The middle body of a walking toy's battery drive block. Datum: x from the middle plane, (y,z) from the front and underside, mm.

- Outside 84 long, 36 high; side covers seat at x ±22.5, screwed at (16,4.4) and (66,26.4).
- Front and top take rivets on a 12 pitch at x −12, 0, 12, from z 6 and y 18; each grips behind 4 and reaches 5.9.
- Left bay: motor 20.1×15.1×25 along y, axis x −12.05, z 12.3, front y 52.9; 2 mm gear pins at (26.9,10.8), (32.6,19.6), (40.1,12.3); cover at x −19.6, screwed at (10.6,5), (48,25).
- A 4 mm shaft at (18,18), pressing here with up to 20 N, carries an 18.6 gear, to its right a 14.2 clutch with its spring, out to x 15.3, and a crank outside each side cover.
- Right bay: two AAA cells along y at x 3.3 and 14.3, z 7, changed from below through a door with an M2.5 screw at x 8.8, y 25.4, whose nut sits here; board at x 4, screwed at (45.4,24.6), (70.2,18); its switch's knob comes out of the rear at x 7.8, z 21.2 and slides 2 along z.
- Rivet holes stay shut off from gears.
- 20,000 a year.

Two bays back to back suggest a sleeve with a web between them. Both bays then open sideways and leave the mould on plain cores. I mould it in ABS, which takes tapping screws and snapping rivets. The web is 1.8 mm thick; floor and rear wall are 2.2 mm at the web, and the rooms widen outward by 0.6° for draft.

Front and top are double. A 4 mm wall carries the rivet holes, a 2.1 mm gap gives the barbs room, and an inner wall, 1.7 mm at the web and 1.2 mm at the rims, shuts the gears off. Slides form these holes, one more forms the slots for knob and door tab in the rear wall, and the cell tray is cored from below.

A stepped well through the web clears the shaft's gear and clutch and ends in a bearing. Its last 3 mm are straight, bored 4.07 mm; 20 N on 4 × 3 mm is under 2 MPa. The motor lies in a saddle, with a rib over its can and a stop behind it. Tongues 1.2 mm high along both rims lap the side covers' seams.

The part in CadQuery (millimetres):

```python
"""Case. The black middle of the block: a sleeve with a web, gears and motor to its left, cells and board to its right."""

import math
import cadquery as cq

PITCH = 12
THICK = 6  # one layer
PLAY = 0.2  # between neighbours, and in every running fit but the gears' and the shaft's
HOLE = 7
CBORE, CBORE_DEEP = 9.2, 2
SMALL = 4  # the holes between the rivet holes
LEAD_IN, SMALL_LEAD_IN = 0.2, 0.4
ROUND = 0.4  # outside edges
DRAFT = 0.6
SHAFT = 4
BEARING, BEARING_LAND, BEARING_BOSS = (15.8, 23.8), 3, 7.6  # to each side of the middle, in case and gear cover
BLOCK_X, CASE_X, BLOCK_H = 2.5 * PITCH - PLAY, 22.5, 3 * PITCH
BLOCK_L = 7 * PITCH
SOCKET_WALL = THICK - CBORE_DEEP
WALL, GAP, LINER = 2.2, 2.1, 1.7  # plain walls; room for barbs and the inner wall behind the sockets
WEB_LEFT, WEB_RIGHT = -4.5, -2.7
LAP, LAP_IN = 1.2, 1.0  # the seam's tongue
KEY_WIDE, KEY_TO, KEY_Y = 4.2, 27.4, (1.0, 2.3)
ROOM_Y, ROOM_Z = (SOCKET_WALL + GAP + LINER, BLOCK_L - WALL), (WALL, BLOCK_H - SOCKET_WALL - GAP - LINER)
CRANK_Y, CRANK_Z = 1.5 * PITCH, 1.5 * PITCH
SCREW_LONG = 8
PILOT = 1.7
PILOT_SPARE = 0.7
SCREW_SUNK = 2.2
BOSS = 5
CHEEK_SCREWS, CHEEK_RIBS = [(16, 4.4), (66, 26.4)], (3, 3.6)
COVER_SCREWS = [(10.6, 5), (48, 25)]
COVER, SPIGOT, SPIGOT_HIGH = 1.8, 3.8, 0.8  # the gear cover sits on a spigot at each screw
SHIELD_RIBS = (12, 36)
RIB = 1.4
MOTOR_D = 20.1
MOTOR_FLATS = 15.1
MOTOR_BODY = 25
MOTOR_BOSS = 6.1
LONGEST_SHAFT, WIDEST_REAR_BOSS = 9.4, 10  # the cradle also takes the FA-130 outline, whose shaft stands 3.6 out behind
MODULE = 0.5
SHIFT = 0.4
STEP_PINION = 10
STEP_WHEEL = 32
OUTPUT_TEETH = 36
STEP_TIP = 3.1
CROWN_TIP = 1.75
CROWN_ROOT = 2.7
FACE = 2.4
LAYER = 2.8
OUTPUT_FACE = 4.8
TRAIN_ANGLES = (-39, 57.5, -44)  # from each shaft to the next, toward the motor
PIN = 2
PIN_BOSS = 4.6
GEAR_PLAY = 0.07  # in every gear's bore and in the shaft's bearings: with all of it taken up, the contact ratio is 1.1
PIN_SEAT = PIN + 0.02
SHAFT_BORE = SHAFT + GEAR_PLAY
DOG = 14.2
DOG_RISE = 0.35
DOG_LONG = 5.6
DOG_TRAVEL = 1
CLUTCH_WASHER = (4.3, 9, 0.8)
WELL_GAP, WELL_WALL = 0.5, 1.4  # the case's well round output gear and clutch
CELL_PITCH = 11
TRAY_WIDE, TRAY_LONG, TRAY_HIGH, TRAY_WALL = 23, 50.6, 12.4, 1.5
PORCH_LONG, PORCH_HIGH = 8.6, 5.6  # room for the door's boss
DOOR, DOOR_TAB, DOOR_BOSS, DOOR_BOSS_HIGH, DOOR_SEAT = 1.6, (4.6, 1.5, 1.2), 7.8, 3.6, 2.2
DOOR_SCREW_LONG = 8
DOOR_HOLE = 2.7
KEEPER = (1.9, 4.5, 0.5)
NUT_AF, NUT_HIGH, NUT_Z, NUT_ROOF = 5, 2, 8, 12.4  # ISO 4032
CONTACT_SLOT = 0.6
CONTACT_LIP = 0.9
TERMINAL_WIDE = 8.6
TAIL_WIDE = 3
BOARD_X, BOARD_THICK, BOARD_Y, BOARD_Z = 4, 1.6, (42, 80.3), (14.4, 28)
BOARD_SCREWS = [(45.4, 24.6), (70.2, 18)]
SWITCH_W = 4.4
SWITCH_H = 4.5
SWITCH_TRAVEL = 2
KNOB = (4.4, 4.2, 5)
LEAD_WINDOW = (6.6, 5)
LEAD_WINDOW_AT = (73, 25.6)
SLOPE = math.tan(math.radians(DRAFT))
CHEEK_IN = BLOCK_X - SOCKET_WALL
MOTOR_X, COVER_X = WEB_LEFT - MOTOR_FLATS / 2, WEB_LEFT - MOTOR_FLATS
TRAY_X, TRAY_Y = WEB_RIGHT + TRAY_WIDE / 2, (ROOM_Y[1] - TRAY_LONG, ROOM_Y[1])
TRAY_SIDE = WEB_RIGHT + TRAY_WIDE + TRAY_WALL
NUT_CORNER = NUT_AF / math.sqrt(3) + 0.1
PORCH_Y = (TRAY_Y[0] - TRAY_WALL - PORCH_LONG, TRAY_Y[0] - TRAY_WALL)
DOOR_SCREW_Y = sum(PORCH_Y) / 2
CELL_XS = (TRAY_X - CELL_PITCH / 2, TRAY_X + CELL_PITCH / 2)
SWITCH_AT = (BOARD_Y[1] - SWITCH_H / 2, sum(BOARD_Z) / 2)
LEVER_X = BOARD_X + BOARD_THICK + SWITCH_W / 2


def toward(start, distance, angle):
    """The place (y, z) at a distance and an angle from another."""
    return start[0] + distance * math.cos(math.radians(angle)), start[1] + distance * math.sin(math.radians(angle))


THIRD_AT = toward((CRANK_Y, CRANK_Z), MODULE * (STEP_PINION + OUTPUT_TEETH) / 2, TRAIN_ANGLES[0])
SECOND_AT = toward(THIRD_AT, MODULE * (STEP_PINION + STEP_WHEEL) / 2, TRAIN_ANGLES[1])
CROWN_AT = toward(SECOND_AT, MODULE * (STEP_PINION + STEP_WHEEL) / 2, TRAIN_ANGLES[2])
MOTOR_Y = CROWN_AT[0] + STEP_TIP + 0.3 + LONGEST_SHAFT
CROWN_X = MOTOR_X - CROWN_ROOT  # the floor of its teeth
SECOND_X = MOTOR_X - CROWN_TIP + 0.5
THIRD_X, OUTPUT_X = SECOND_X + LAYER, SECOND_X + 2 * LAYER + PLAY
STEP_LONG = LAYER + OUTPUT_FACE + 2 * PLAY
CROWN_PINION = SECOND_X + FACE + PLAY - CROWN_X
WELL_X = THIRD_X + STEP_LONG + WELL_GAP
CLUTCH_X = OUTPUT_X + OUTPUT_FACE + DOG_RISE + 0.2
CLUTCH_SEAT = CLUTCH_X + DOG_LONG
WELL = [
    (THIRD_AT, 2 * (STEP_TIP + WELL_GAP), WELL_X),
    ((CRANK_Y, CRANK_Z), MODULE * (OUTPUT_TEETH + 2 - 2 * SHIFT) + 2 * WELL_GAP, WELL_X),
    ((CRANK_Y, CRANK_Z), DOG + 2 * WELL_GAP + PLAY, CLUTCH_SEAT + DOG_TRAVEL + WELL_GAP),
    ((CRANK_Y, CRANK_Z), CLUTCH_WASHER[1] + 3 * WELL_GAP, BEARING[0]),
]
GEAR_PINS = [
    (THIRD_AT, THIRD_X + STEP_LONG, 0),
    (SECOND_AT, SECOND_X + STEP_LONG, WEB_RIGHT),
    (CROWN_AT, CROWN_X + CROWN_PINION, WEB_LEFT + 0.5),
]


def wall_hole(diameter, deep, lead_in, through=0, slope=0):
    """A hole down from z = 0 with a lead-in; with through, the counterbore of a rivet hole that runs on so deep."""
    r = diameter / 2
    end = [(0, -through), (HOLE / 2, -through), (HOLE / 2, -deep)] if through else [(0, -deep)]
    side = [(r - deep * slope, -deep), (r, -lead_in), (r + 2 * lead_in, lead_in), (0, lead_in)]
    return cq.Workplane("XZ").polyline(end + side).close().revolve(360, (0, 0, 0), (0, 1, 0))


def wall_socket():
    """A rivet hole through a wall of the block: the barbs catch behind the wall."""
    return wall_hole(CBORE, CBORE_DEEP, LEAD_IN, SOCKET_WALL + 0.3)


def pilot(clamped):
    """The drafted pilot hole of a tapping screw that clamps so much."""
    deep = SCREW_LONG - clamped + PILOT_SPARE
    return wall_hole(PILOT + deep * SLOPE, deep, 0.3, slope=SLOPE)


def bearing_bore():
    """The shaft's bearing down from z = 0: it narrows from a lead-in to the straight land next to the crank."""
    long = BEARING[1] - BEARING[0]
    entry = wall_hole(SHAFT_BORE + 2 * (long - BEARING_LAND) * SLOPE, long - BEARING_LAND, 0.3, slope=SLOPE)
    return entry.union(cq.Workplane("XY").circle(SHAFT_BORE / 2).extrude(-long))


def wall_small_hole():
    return wall_hole(SMALL, SOCKET_WALL + 0.3, SMALL_LEAD_IN)


def facing(at, way):
    """A plane whose z points the given way."""
    return cq.Plane(at, (0, 0, 1) if abs(way[2]) < 0.5 else (1, 0, 0), way)


def placed(hole, places):
    """The same hole at each of the places."""
    return hole.newObject([hole.val().moved(cq.Location(place)) for place in places])


def wall(ys, zs, root, tip):
    """A rib or block along x that has its sizes at the root."""
    plane = facing((root, sum(ys) / 2, sum(zs) / 2), (tip - root, 0, 0))
    return cq.Workplane(plane).rect(zs[1] - zs[0], ys[1] - ys[0]).extrude(abs(tip - root), taper=DRAFT)


def room(ys, zs, floor, mouth):
    """A room along x that has its sizes at the floor and widens toward its mouth."""
    grow = abs(mouth - floor) * SLOPE
    return wall((ys[0] - grow, ys[1] + grow), (zs[0] - grow, zs[1] + grow), mouth, floor)


def post(at, diameter, root, tip):
    """A round boss along x that has its diameter at the root."""
    plane = facing((root, *at), (tip - root, 0, 0))
    return cq.Workplane(plane).circle(diameter / 2).extrude(abs(tip - root), taper=DRAFT)


def grid(first, count):
    return [first + k * PITCH for k in range(count)]


CASE_COLUMNS, CASE_SMALL_COLUMNS = grid(-PITCH, 3), grid(-1.5 * PITCH, 4)
FRONT_SOCKETS = [facing((x, 0, z), (0, -1, 0)) for x in CASE_COLUMNS for z in grid(PITCH / 2, 3)]
FRONT_SMALL = [facing((x, 0, z), (0, -1, 0)) for x in CASE_SMALL_COLUMNS for z in grid(PITCH, 2)]
TOP_SOCKETS = [facing((x, y, BLOCK_H), (0, 0, 1)) for x in CASE_COLUMNS for y in grid(1.5 * PITCH, 6)]
TOP_SMALL = [facing((x, y, BLOCK_H), (0, 0, 1)) for x in CASE_SMALL_COLUMNS for y in grid(PITCH, 6)]
BARB_GAPS = [((SOCKET_WALL, SOCKET_WALL + GAP), (WALL - 0.2, BLOCK_H - CBORE_DEEP)), ((ROOM_Y[0], ROOM_Y[1] + 0.2), (ROOM_Z[1] + LINER, BLOCK_H - SOCKET_WALL))]


def pocket(xs, ys, top, taper=DRAFT):
    """A pocket up from the block's underside."""
    middle = (sum(xs) / 2, sum(ys) / 2, 0)
    return cq.Workplane("XY", origin=middle).rect(xs[1] - xs[0], ys[1] - ys[0]).extrude(top, taper=taper)


def about(middle, size):
    return middle - size / 2, middle + size / 2


def tray_hollow():
    """The cell tray, the slots for its contacts, and the door's recess with the seat for its boss and the room for its clip."""
    xs, lip = about(TRAY_X, TRAY_WIDE), CONTACT_SLOT + CONTACT_LIP
    seats = [(x, TERMINAL_WIDE, TRAY_Y[0], 1) for x in CELL_XS] + [(TRAY_X, TERMINAL_WIDE + CELL_PITCH, TRAY_Y[1], -1)]
    hollow = pocket(about(TRAY_X, TRAY_WIDE - 2 * PLAY), PORCH_Y, PORCH_HIGH)
    hollow = hollow.cut(
        cq.Workplane(facing((TRAY_X, DOOR_SCREW_Y, PORCH_HIGH), (0, 0, -1)))
        .rect(DOOR_BOSS + 0.6, PORCH_LONG + 1)
        .extrude(PORCH_HIGH - DOOR_BOSS_HIGH, taper=DRAFT)
    )
    seat = (TRAY_X, DOOR_SCREW_Y, DOOR_BOSS_HIGH)
    hollow = hollow.union(placed(wall_hole(KEEPER[1] + 0.8, KEEPER[2] + PLAY, LEAD_IN), [facing(seat, (0, 0, -1))]))
    hollow = hollow.union(cq.Workplane("XY", origin=seat).circle(DOOR_HOLE / 2 + 0.1).extrude(NUT_Z - DOOR_BOSS_HIGH))
    hollow = hollow.union(pocket(about(TRAY_X, TRAY_WIDE - 2 * PLAY), (TRAY_Y[0] + lip, TRAY_Y[1] - lip), TRAY_HIGH))
    for x, wide, y, way in seats:
        hollow = hollow.union(pocket(about(x, wide + PLAY), sorted((y, y + way * CONTACT_SLOT)), TRAY_HIGH, 0))
        hollow = hollow.union(pocket(about(x, wide - 1.2), sorted((y + way * 0.3, y + way * 2 * lip)), TRAY_HIGH))
    for x, y in ((CELL_XS[0], TRAY_Y[0]), (CELL_XS[1], TRAY_Y[0]), (CELL_XS[1], TRAY_Y[1] - CONTACT_SLOT)):
        hollow = hollow.union(pocket(about(x, TAIL_WIDE + PLAY), (y, y + CONTACT_SLOT), TRAY_HIGH + TRAY_WALL + 0.5, 0))
    return hollow.union(pocket(xs, (PORCH_Y[0], TRAY_Y[1]), DOOR, 0))


def rear_openings():
    """The knob's slot, and the slot for the door's tab."""
    knob_slot = cq.Workplane("XY", origin=(LEVER_X, BLOCK_L, SWITCH_AT[1])).box(
        KNOB[1] + 0.6, 2 * WALL + 0.6, KNOB[0] + SWITCH_TRAVEL + 1
    )
    tab_slot = cq.Workplane("XY", origin=(TRAY_X, ROOM_Y[1], DOOR)).box(
        DOOR_TAB[0] + 2 * PLAY, WALL + 1, DOOR_TAB[2] + 0.4, centered=(True, False, False)
    )
    return knob_slot.union(tab_slot)


rim = CASE_X + LAP
case = cq.Workplane("XY").box(2 * CASE_X, BLOCK_L, BLOCK_H, centered=(True, False, False)).edges("|X").fillet(ROUND)
case = case.union(
    cq.Workplane("XY", origin=(0, LAP_IN, LAP_IN)).box(
        2 * rim, BLOCK_L - 2 * LAP_IN, BLOCK_H - 2 * LAP_IN, centered=(True, False, False)
    )
)
for floor, side in ((WEB_LEFT, -1), (WEB_RIGHT, 1)):
    case = case.cut(room(ROOM_Y, ROOM_Z, floor, side * (rim + 1)))
    case = case.union(wall(KEY_Y, about(CRANK_Z, KEY_WIDE), side * rim, side * KEY_TO))
    for at in CHEEK_SCREWS:
        case = case.union(post(at, BOSS, floor, side * CHEEK_IN))
    case = case.union(wall(about(CHEEK_SCREWS[0][0], CHEEK_RIBS[0]), (WALL - 1, CHEEK_SCREWS[0][1]), floor, side * CASE_X))
    case = case.union(wall(about(CHEEK_SCREWS[1][0], CHEEK_RIBS[1]), (CHEEK_SCREWS[1][1], ROOM_Z[1] + 1), floor, side * CASE_X))

# Gear bay
for at in COVER_SCREWS:
    case = case.union(post(at, BOSS, WEB_LEFT, COVER_X))
    case = case.union(post(at, SPIGOT, COVER_X, COVER_X - SPIGOT_HIGH))
case = case.union(wall((ROOM_Y[0] - 1, CHEEK_SCREWS[0][0]), (WALL - 1, COVER_SCREWS[0][1]), WEB_LEFT, COVER_X))
case = case.union(wall(about(COVER_SCREWS[1][0], 2), (COVER_SCREWS[1][1], ROOM_Z[1] + 1), WEB_LEFT, COVER_X))

# The motor's cradle: a saddle for its front boss, a rib over its can and a stop behind its end cap
case = case.union(wall((MOTOR_Y - TRAY_WALL, MOTOR_Y), (WALL - 1, CROWN_AT[1] + MOTOR_D / 2), WEB_LEFT, COVER_X + PLAY))
saddle = cq.Workplane("XZ", origin=(MOTOR_X, MOTOR_Y - TRAY_WALL - 1, CROWN_AT[1]))
case = case.cut(saddle.circle(MOTOR_BOSS / 2 + 0.05).extrude(-TRAY_WALL - 1.5).union(
    saddle.polyline([
        (0, MOTOR_BOSS / 2 + 0.05),
        (-PITCH, MOTOR_BOSS / 2 + 0.5),
        (-PITCH, -MOTOR_BOSS / 2 - 0.5),
        (0, -MOTOR_BOSS / 2 - 0.05),
    ]).close().extrude(-TRAY_WALL - 1.5)
))
case = case.union(wall(about(CHEEK_SCREWS[1][0], RIB + 0.6), (CROWN_AT[1] + MOTOR_D / 2, CHEEK_SCREWS[1][1]), WEB_LEFT, COVER_X + PLAY))
case = case.union(wall((MOTOR_Y + MOTOR_BODY + PLAY, ROOM_Y[1] + 1), about(CROWN_AT[1], 2 * RIB), WEB_LEFT, MOTOR_X + WIDEST_REAR_BOSS / 2 + 0.3))

# Cell tray, the block for the door's nut, and posts and ribs for the board and its cover
case = case.union(wall((PORCH_Y[1] - 0.3, ROOM_Y[1] + 1), (WALL - 1, TRAY_HIGH + TRAY_WALL), WEB_RIGHT, TRAY_SIDE))
case = case.union(wall((PORCH_Y[0] - TRAY_WALL, TRAY_Y[0]), (WALL - 1, NUT_ROOF), WEB_RIGHT, TRAY_SIDE))
case = case.union(wall((CHEEK_SCREWS[0][0], PORCH_Y[0]), (WALL - 1, CHEEK_SCREWS[0][1] + BOSS / 2 - 0.6), WEB_RIGHT, TRAY_SIDE))
for y in SHIELD_RIBS:
    case = case.union(wall(about(y, RIB + 0.4), (ROOM_Z[1] - RIB, ROOM_Z[1] + 1), WEB_RIGHT, TRAY_SIDE))
for at in BOARD_SCREWS:
    case = case.union(post(at, BOSS - 0.4, WEB_RIGHT, BOARD_X))

# The well for output gear and clutch, which ends in the shaft's bearing, and the bosses of the gear pins
for at, diameter, floor in WELL:
    case = case.union(post(at, diameter + 2 * WELL_WALL, WEB_RIGHT, floor + WELL_WALL))
case = case.union(post((CRANK_Y, CRANK_Z), BEARING_BOSS, *BEARING))
case = case.union(wall(about(CHEEK_SCREWS[0][0], CHEEK_RIBS[0]), (CHEEK_SCREWS[0][1], CRANK_Z), WEB_RIGHT, WELL_X + WELL_WALL))
for at, diameter, floor in WELL:
    case = case.cut(post(at, diameter, WEB_LEFT, floor))
case = case.cut(placed(bearing_bore(), [facing((BEARING[0], CRANK_Y, CRANK_Z), (-1, 0, 0))]))
for at, gear_end, pin_end in GEAR_PINS:
    case = case.union(post(at, PIN_BOSS, max(WEB_LEFT, gear_end + WELL_GAP), gear_end + PLAY))
for at, gear_end, pin_end in GEAR_PINS[:2]:
    case = case.union(post(at, PIN_BOSS, pin_end - 1.5, pin_end + WELL_WALL))

# The door's nut slides in from the right, under a groove for the screw's tip
case = case.cut(room(about(DOOR_SCREW_Y, NUT_AF + 0.1), (NUT_Z, NUT_Z + NUT_HIGH + PLAY), TRAY_X - NUT_CORNER, TRAY_SIDE + 0.5))
case = case.cut(room(about(DOOR_SCREW_Y, DOOR_HOLE + 0.4), (NUT_Z + 0.5, DOOR_SEAT + DOOR_SCREW_LONG + 0.6), TRAY_X - 2 * NUT_CORNER, TRAY_SIDE + 0.5))
case = case.cut(tray_hollow())
case = case.cut(rear_openings())

# Holes along x
seats = [(side * CHEEK_IN, side, CHEEK_SCREWS, SOCKET_WALL - SCREW_SUNK) for side in (-1, 1)]
for x, side, places, clamped in seats + [(COVER_X - SPIGOT_HIGH, -1, COVER_SCREWS, COVER - SPIGOT_HIGH), (BOARD_X, 1, BOARD_SCREWS, BOARD_THICK)]:
    case = case.cut(placed(pilot(clamped), [facing((x, *at), (side, 0, 0)) for at in places]))
for at, gear_end, pin_end in GEAR_PINS:
    case = case.cut(placed(wall_hole(PIN_SEAT, pin_end - gear_end - PLAY, 0.3), [facing((gear_end + PLAY, *at), (-1, 0, 0))]))
case = case.cut(
    cq.Workplane("YZ", origin=(WEB_LEFT, *LEAD_WINDOW_AT))
    .rect(*LEAD_WINDOW)
    .extrude(WEB_RIGHT - WEB_LEFT)
    .edges("|X")
    .fillet(0.6)
)

# Sockets, and the gaps behind them in which the barbs open
for ys, zs in BARB_GAPS:
    for side in (-1, 1):
        case = case.cut(room(ys, zs, 0, side * (rim + 1)))
case = case.cut(placed(wall_socket(), FRONT_SOCKETS + TOP_SOCKETS))
case = case.cut(placed(wall_small_hole(), FRONT_SMALL + TOP_SMALL))

result = case
```
